Four fingers pull this piece straight back 28 mm to draw a vacuum pump's piston, normally with 50 N and at worst with 200 N against the end stop. From the back of the pump's neck (x = 0, forward positive), it passes an 8 × 14.5 mm window on the axis and a spring of 17.6 mm inside diameter. At x = 38 it shoulders a piston ring with a 7.3 mm hole; the next ring's face is at x = 44, with a 4 × 1.5 O-ring to be squeezed between, and a 2.9 × 13 tapping screw, its head seated at x = 46, clamps them. One finger pulls above the axis and three below. The frame's inner faces lie at y = -25 and y = 48, and its rear bar at x = -80 or further back. It must slide dry on ABS; 30,000 a year.

Sliding dry on ABS calls for acetal, injection moulded in one piece with the rod.

With one finger above and three below, the pull lies about 15 mm off the axis. The short upper end therefore runs along the frame at y = -24.5 and takes the tilt there, with the window as the other guide.

The section is an H: walls of about 2 mm on a 2.4 mm web. A solid 7.5 × 14 mm rod would sink and could bend as it cooled. At 200 N the rod's root sees 200 × 15 / 120 mm³ = 25 MPa in bending and 3 MPa in tension, against a yield near 60. Generous radii join the rod to the finger faces.

The 7 mm nose ends at x = 42.8. That leaves 1.2 mm for the 1.5 mm O-ring, a 20% squeeze. Its 2.4 mm pilot hole is 11.5 mm deep, so the screw's tip, at x = 33, does not bottom.

The part in CadQuery (millimetres):

```python
"""Trigger."""

import math

import cadquery as cq

DRAFT = 1  # degrees
BORE_DRAFT = 0.55  # degrees, for the core pin of the pilot hole
BAND_T = 2.8
WEB_T = 2.4
TOP_Y = -26.5
ROD_W, TRIGGER_H, TRIGGER_WALL = 7.5, 14, 2
GUIDE_Y = TOP_Y + BAND_T / 2 + 0.6  # the short end runs along the frame and takes the fingers' off-centre pull
TRIGGER_BACK = [(-35, 46, 1.2), (-38.5, 26, 60), (-36, 7, 40), (-31.5, -5, 15), (-30, GUIDE_Y, 2.5)]
TRIGGER_TOP_FINGER = [(-23.5, GUIDE_Y, 2.5), (-23, -ROD_W / 2, 12)]
TRIGGER_LOW_FINGERS = [(-27, ROD_W / 2, 7), (-29, 13, 6), (-26, 17.5, 2.5), (-30.5, 24.5, 7), (-27.5, 32.5, 2.5), (-32, 37, 4), (-32, 46, 1.2)]
ROD_END, NOSE_D, NOSE_END = 38, 7, 42.8
PILOT_D = 2.4
PILOT_DEPTH = 11.5


def path(workplane, corners):
    """Closed outline of straight lines and arcs through corners (x, y) or (x, y, radius)."""
    points = [cq.Vector(*c[:2]) for c in corners]
    for i, corner in enumerate(corners):
        point = points[i]
        radius = corner[2] if len(corner) > 2 else 0
        back = (points[i - 1] - point).normalized()
        ahead = (points[(i + 1) % len(points)] - point).normalized()
        half = back.getAngle(ahead) / 2
        length = radius / math.tan(half)
        start = (point + back * length).toTuple()[:2]
        workplane = workplane.lineTo(*start) if i else workplane.moveTo(*start)
        if radius:
            middle = point + (back + ahead).normalized() * (radius / math.sin(half) - radius)
            end = point + ahead * length
            workplane = workplane.threePointArc(middle.toTuple()[:2], end.toTuple()[:2])
    return workplane.close()


h = TRIGGER_H / 2
outline = [*TRIGGER_BACK, *TRIGGER_TOP_FINGER, (ROD_END, -ROD_W / 2), (ROD_END, ROD_W / 2), *TRIGGER_LOW_FINGERS]
pocket = (
    path(cq.Workplane("XY").workplane(offset=h), outline)
    .offset2D(-TRIGGER_WALL)
    .extrude(-(h - WEB_T / 2), taper=DRAFT)
)
trigger = (
    path(cq.Workplane("XY"), outline)
    .extrude(h, taper=DRAFT)
    .cut(pocket)
    .mirror("XY", union=True)
)

# Nose for the piston, with the pilot hole of a 2.9 tapping screw
nose_plane = cq.Workplane("YZ", origin=(NOSE_END, 0, 0))
nose = nose_plane.circle(NOSE_D / 2).extrude(-PILOT_DEPTH - 1.5)
pilot = (
    cq.Workplane("YZ", origin=(NOSE_END, 0, 0))
    .circle(PILOT_D / 2)
    .extrude(-PILOT_DEPTH, taper=BORE_DRAFT)
)

result = trigger.union(nose).cut(pilot)
```
